- Raises and holds the toothed rack that drives a carriage along a gantry's bridge.
- Datum: the rack's pitch line. The rack is 1,750 mm long and lies from 2 mm in front of the line to 22 mm behind it.
- Its 14 M6 screws, at 125 mm pitch, stand 14 mm behind the line and reach 8 mm below the rack. Two 6 mm dowels, 843.75 mm either side of the middle, reach as deep.
- The pinion's teeth reach 2 mm behind the line and 1 mm below the rack. In front of the line its end screw hangs 9.4 mm below the rack and needs 4 mm of air over the bridge.
- A rail's seat begins 32 mm behind the line. The carriage's guide blocks on that rail begin 24 mm behind the line, and their undersides run 14.6 mm above the bridge.
- Tooth force: 1,030 N rated, 2,630 N peak.
- The bridge is a welded steel tube. Make 30 a year.

The height comes from the pinion: 9.4 mm of overhang plus 4 mm of air asks for at least 13.4 mm, so the pad is 14 mm high. That also gives the screws and dowels their 8 mm with steel to spare.

Across, the pad runs from 5 to 25 mm behind the pitch line. The front edge stays 3 mm clear of the pinion's teeth, which dip just below the rack; the rear edge stays 7 mm from the rail's seat. It reaches 1 mm under the guide blocks, which pass 0.6 mm above it, so the pad must stay below 14.6 mm. The screws sit 9 mm from the front edge.

S235 flat bar is sawn to the rack's 1,750 mm and welded to the bridge. Its top is faced and tapped after stress relief and straightening, since weld distortion would otherwise pass into the tooth mesh. The dowel holes are reamed through rack and pad together, once the rack is aligned. At peak force two dowels alone would see 2,630 / (2 x 28.3) = 46 MPa in shear.

CAD program (CadQuery, mm):

```python
"""Y rack pad."""

import cadquery as cq


def both(v, centre=0):
    return (centre - v, centre + v)


def row(count, pitch, centre=0):
    return [centre + (k - (count - 1) / 2) * pitch for k in range(count)]


RACK_HOLE_Y = 14
RACK_PITCH = 125
Y_RACK_L = 1750
RACK_PAD_W, RACK_PAD_Y = 20, 15
Y_RACK_PAD_T = 14


def rack_holes(length):
    return row(round(length / RACK_PITCH), RACK_PITCH)


def rack_dowels(length):
    return both(length / 2 - RACK_PITCH / 4)


length = Y_RACK_L
thickness = Y_RACK_PAD_T

result = (
    cq.Workplane("XY")
    .center(0, RACK_PAD_Y)
    .rect(length, RACK_PAD_W)
    .extrude(thickness)
    .cut(
        cq.Workplane("XY")
        .pushPoints([(x, RACK_HOLE_Y) for x in (*rack_holes(length), *rack_dowels(length))])
        .circle(6 / 2)
        .extrude(thickness)
    )
)
```
